Two connections at a robot's elbow need a cover that keeps splashes and dust out of their screws and seam, and that a technician can roll aside by hand. Each has a round seat 73 mm across and 7.7 mm wide, between shoulders of 75 mm. Eight screw heads lie 0.15 mm under the first 6.7 mm of the seat; the last millimetre spans the seam. In one connection the seam is still. In the other, a PTFE brim 0.75 mm wide and also 73 mm across turns there at up to 180°/s, together with the shoulder beside it, while the cover stays with the screws. Oily hands and workshop air are normal. With two per robot, 5,000 are needed each year.

An endless rubber band does this without any fastener. I mould it in NBR, which stands oil, as a plain ring 7.7 mm wide that fills the seat between its shoulders.

Its free bore is 72.1 mm, so on the 73 mm seat it is stretched by 1.2%. That makes it grip the wide, still part, while the PTFE brim slides under its last 0.75 mm. To pass the 75 mm shoulder it stretches by 4%, which hands can manage.

The wall is 1.85 mm thick. On its seat the band stands about 0.8 mm proud of the shoulders, enough for a thumb to roll it off. The two outer edges are rounded by 0.5 mm, while the inner ones stay square to close the seat's full width. Stretching narrows the band by only 0.05 mm, so its end can rub on the turning shoulder. How well it seals and wears on the turning side must be tested.

CAD program (FreeCAD, mm):

```python
"""Elbow flat ring."""

import FreeCAD as App
import Part
from FreeCAD import Vector

GAP = 1  # between a joint's housing and the lip that its flange carries
BAND_SEAT, BAND = 1, 1.4
BAND_GRIP = 0.45  # by which the rubber is stretched over its seat


class JointSize:
    """One size of joint. Heights run from the housing's output end toward the cap; angles start at the side port."""

    def __init__(self, d, lip):
        self.r = d / 2
        self.seat_r = self.r - BAND_SEAT
        self.flange = GAP + lip


ELBOW = JointSize(d=75, lip=6.7)

j = ELBOW

width, inner, outer = j.flange, j.seat_r - BAND_GRIP, j.seat_r + BAND
part = Part.makeCylinder(outer, width).cut(Part.makeCylinder(inner, width + 2, Vector(0, 0, -1)))
rims = [e for e in part.Edges if isinstance(e.Curve, Part.Circle) and abs(e.Curve.Radius - outer) < 0.01]
part = part.makeFillet(0.5, rims)

result = part
Part.show(result)
```
